Please design the adapter that carries the elbow motor of a SCARA arm and centres it on the reducer below. All heights are from the top of the arm's hub.

The hub has a 72 mm pocket down to −5, then a 51 mm bore down to −11, which is in line with the reducer. Twelve M3 screw heads stand in the pocket, 3 high, their inner edges on a 56.5 circle. Four M4 threads lie 40 mm from the axis, at ±28° and ±152°. Ribs leave a 91 mm circle free above the hub.

The motor's face belongs at +8: 50 mm pilot 2.5 high, four M5 screws on a 70 circle at 45° with 6 mm of reach. The reducer's 28 mm hub passes through; its set screws, at −9.5, need a key from the side before assembly. O-rings 51 x 1.5 and 50 x 1 are to keep grease in. Torque is 2 N m. 3,000 a year.

The load is small; what counts is that the motor's shaft lands on the reducer's axis. So the flange is turned from thick C45 tube, and locates only in the bore that shares that axis, not in the pocket.

Its nose is 50.96 mm across and goes 2 mm into the 51 bore. It ends at −7, which leaves the set screws at −9.5 open to a key. Above it, a 55 mm neck passes inside the M3 heads, and its shoulder squeezes the larger O-ring on the pocket's floor.

The plate is 88 mm across and 8 thick. The motor's screws get 6 mm of thread, which is enough for M5 in steel. A 50 mm recess, 4 deep, takes the motor's pilot, with a step for the second O-ring, and a 36 mm bore clears the reducer's hub. Nickel protects it.

The part in CadQuery (millimetres):

```python
"""J2 flange."""

import math
import cadquery as cq

FIT = 0.04  # a pilot under its bore
LEAD_IN = 0.5
CLEAR = {3: 3.4, 4: 4.5, 5: 5.5, 6: 6.6, 8: 9, 10: 10.5}


def polar(radius, angle, centre=(0, 0)):
    return centre[0] + radius * math.cos(math.radians(angle)), centre[1] + radius * math.sin(math.radians(angle))


def both_sides(*points):
    return [(x, side * y) for x, y in points for side in (1, -1)]


SERVO_PILOT, SERVO_PCD, SERVO_SCREW = 50, 70, 5
MOTOR_SEAL, HUB_SEAL = (50, 1), (51, 1.5)  # O-rings: round a motor's pilot, and inside the J2 bolt circle
SQUEEZED, SPREAD = 0.78, 1.32  # groove depth and width over cord
HUB_BORE = HUB_SEAL[0]
HUB_WEB = 14
HUB_H = 19
ADAPTER_D, ADAPTER_H, ADAPTER_SPIGOT, ADAPTER_SCREWS = 88, 8, 2, both_sides(polar(40, 28), polar(40, 152))
ADAPTER_BORE, ADAPTER_NECK = 36, 55


def motor_seal_seat(face, way):
    """From the flange's face into the motor's pilot bore."""
    inside, cord = MOTOR_SEAL
    outside, floor = inside / 2 + SPREAD * cord, face + way * SQUEEZED * cord
    return [(outside, face), (outside, floor), (inside / 2, floor)]


def j2_flange_profile():
    pilot, spigot, rim, c = SERVO_PILOT / 2, (HUB_BORE - FIT) / 2, ADAPTER_D / 2, LEAD_IN
    inside, neck, web = ADAPTER_BORE / 2, ADAPTER_NECK / 2, HUB_WEB - HUB_H
    tip, shoulder = web - ADAPTER_SPIGOT, web + SQUEEZED * HUB_SEAL[1]
    return [(inside, tip), (spigot - c, tip), (spigot, tip + c), (spigot, shoulder), (neck, shoulder), (neck, 0), (rim - c, 0), (rim, c),
            (rim, ADAPTER_H - c), (rim - c, ADAPTER_H), *motor_seal_seat(ADAPTER_H, -1), (pilot, ADAPTER_H / 2), (inside, ADAPTER_H / 2)]


top = cq.Workplane("XY", origin=(0, 0, ADAPTER_H))

result = (
    cq.Workplane("XZ")
    .polyline(j2_flange_profile())
    .close()
    .revolve(360, (0, 0), (0, 1))
    .copyWorkplane(top)
    .pushPoints(ADAPTER_SCREWS)
    .hole(CLEAR[4])
    .copyWorkplane(top)
    .polarArray(SERVO_PCD / 2, 45, 360, 4)
    .hole(SERVO_SCREW)
)
```
